The wire pockets of a terminal block are open on one side, and a cover must close them so that no loose strand reaches the outside; 500,000 a year are needed, electrically insulating and self-extinguishing, at up to 85 °C. With x across the rail, z up and y inward from the block's open face, the cover has a housing recess from y 0 to 1.4, below a copper bar whose underside is at z 24.7 and falls at 45° to the left of x -29, and the next block lies against y = 0. Two copper collars reach out to y 0.65, around x 7 to 18 and x -38 to -30, the pockets beneath them are to be closed at y 1.4, and the housing offers four pegs, 1.2 mm thick, at (x, z) = (-35.25, 13.3), (-28.7, 18.65), (10, 20.35) and (18.75, 21.15).

Nothing may stand proud of the open face, so the cover fills the recess and no more: a plate 1.4 mm thick that reaches under both clamps. It is injection moulded in PA6 V0 with a straight pull.

Its back closes the pockets at y 1.4. Where the collars stand out, the back is hollowed by 0.8 mm, which clears them by 0.05 and leaves a skin of 0.6. Beyond the collars the hollows change to the front face and deepen to 0.8 mm, so the wall over the pockets also comes down to 0.6. A shallow panel, 0.45 deep, thins the long middle part. Even walls help a flat plate stay flat.

The four pegs pass through 1.4 mm holes and are hot-staked, which needs no extra pieces. Counterbores 2.0 mm across and 0.5 deep take the formed heads below the face, so that the next block still lies flat.

CAD program (build123d, mm):

```python
"""Side insert."""

from math import copysign, cos, radians, tan
from build123d import *

MID = 3.7  # middle plane of both clamps
DRAFT = 0.5
PLAY = 0.1
BAR_T = 1.2
BAR_TOP = 25.9
BAR_END = 19.3
BAR_RUN = [(43.5, -20, 6.9), (0.65, 65, 1), (14.25, 0, 0)]  # the bar's runs from its right-hand end: length, turn in degrees, inner radius
WINDOW_FROM, WINDOW_L, WINDOW_W, WINDOW_R = 2, 9.65, 4.6, 0.5  # passes gauge A5 of IEC 60947-1 and stranded 10 mm2
COLLAR_H = 3.6
COLLAR_LEAN = 23  # of the rear wall, so that both collars draw one way
CONTACT_H, CONTACT_LEAN = 4.3, 12  # the contact wall lies along the wire
INSERT_T, INSERT_SKIN = MID - WINDOW_W / 2, 0.6
PEGS, PEG_HEAD = [(-35.25, 13.3), (-28.7, 18.65), (10, 20.35), (18.75, 21.15)], 1.8  # of the housing, hot-staked over the insert
PEG_D, PEG_SINK = 1.2, 0.5
INSERT = [(-38.3, 14.1, 0.4), (-29.3, 23.1, 0.5), (-23.6, 23.1), (-22.8, 23.85), (2, 23.85), (2.8, 23.1), (7.1, 23.1), (7.9, 23.85),
          (20.45, 23.85, 0.4), (20.45, 22, 2), (19.65, 18.3, 0.4), (18.4, 18.3), (18.4, 16.3, 0.9), (14.1, 16.3), (11.1, 17.15, 0.5),
          (11.15, 18.3), (9, 18.3, 0.3), (6.85, 16.15, 0.4), (2.95, 16.15, 0.4), (0.8, 18.35, 0.4), (-20.1, 18.35, 0.3),
          (-20.8, 17.65, 0.3), (-26.8, 17.65, 0.3), (-28.75, 15.8), (-28.75, 13.5, 2.4), (-32.1, 10.15, 0.8), (-33, 11.5),
          (-33.9, 10.65, 0.4), (-36.8, 12.6, 2)]
INSERT_PANEL = [(-27.1, 21.95, 0.1), (-22.55, 21.95), (-21.8, 22.7), (-5.25, 22.7, 0.2), (-5.25, 19.55, 0.2), (-20.45, 19.55),
                (-21.2, 18.85), (-25.85, 18.85, 0.1), (-25.85, 20.6)]
INSERT_DISHES = [[(12.05, 20.9, 0.4), (17.1, 20.9, 0.3), (17.9, 17, 0.5), (14.2, 17), (11.75, 17.7, 0.3)],
                 [(-33.95, 14.25, 0.3), (-30.75, 17.4, 0.3), (-29.35, 16, 1), (-29.35, 13.75, 2), (-32, 11.1, 0.4)]]


def at(x, z, heading=0, y=0):
    """A place in the side view, its X axis turned up by heading."""
    return Pos(x, y, z) * Rot(0, -heading, 0)


def outline(corners):
    with BuildSketch() as sketch:
        with BuildLine():
            FilletPolyline([c[:2] for c in corners], radius=[sum(c[2:]) for c in corners], close=True)
        make_face()
    return sketch.sketch


def prism(shape, y0, y1, angle=DRAFT):
    """A side view drawn from y0 to y1, narrowing on the way."""
    with BuildPart() as part:
        way = Vector(0, y1 - y0)
        extrude(Plane.XZ.offset(-y0) * (outline(shape) if isinstance(shape, list) else shape), way.length, dir=way)
        if angle:
            draft(part.faces() - part.faces().filter_by(Plane.XZ), Plane((0, y0, 0), z_dir=way), angle)
    return part.solid()


def follow(place, run, t):
    """Where the middle of a strip of thickness t arrives after a run."""
    for length, turn, r in run:
        arm = copysign(r + t / 2, turn)
        place = place * Pos(length, 0, arm) * Rot(0, -turn, 0) * Pos(0, 0, -arm)
    return place


BAR_START = at(BAR_END, BAR_TOP - BAR_T / 2, 180, MID)
BAR_FINISH = follow(BAR_START, BAR_RUN, BAR_T) * Rot(0, 0, 180)
WINDOWS = [end * Pos(WINDOW_FROM, 0, -BAR_T / 2) * Rot(180, 0, 0) for end in (BAR_START, BAR_FINISH)]  # on the contact walls, X inward


def collar(wall, top, below=0):
    """A clamp's window, larger all round by wall, from top down to its sloping rim and so much below."""
    front, rear = tan(radians(CONTACT_LEAN)), tan(radians(COLLAR_LEAN))
    start, end = -wall / cos(radians(CONTACT_LEAN)), WINDOW_L + wall / cos(radians(COLLAR_LEAN))
    with BuildPart() as part:
        with BuildSketch(Plane.XZ):
            Polygon(*[(start - front * z, z) for z in (top, -CONTACT_H - below)], *[(end + rear * z, z) for z in (-COLLAR_H - below, top)], align=None)
        extrude(amount=WINDOW_W / 2 + wall, both=True)
        fillet(part.edges().filter_by(lambda e: abs(e.tangent_at().Z) > 0.7), WINDOW_R + wall)
    return part.part


def collar_room():  # in the insert's back
    return collar(MID - WINDOW_W / 2 - INSERT_SKIN, 0, 2 * PLAY)


with BuildPart() as insert:
    add(prism(INSERT, 0, INSERT_T))
    add(prism(INSERT_PANEL, 0, 0.45), mode=Mode.SUBTRACT)
    for place, dish in zip(WINDOWS, INSERT_DISHES):
        floor = Plane((Pos(0, 0.3 - MID) * place * Pos(0, 0, -5)).position, z_dir=Vector(0, -1) - 0.14 * Plane(place).z_dir)
        add(prism(dish, 0, INSERT_T - INSERT_SKIN).split(floor), mode=Mode.SUBTRACT)
        add(place * collar_room(), mode=Mode.SUBTRACT)
    with Locations(Plane.XZ), Locations(*PEGS):
        CounterBoreHole(PEG_D / 2 + PLAY, PEG_HEAD / 2 + PLAY, PEG_SINK)

result = insert.part
```
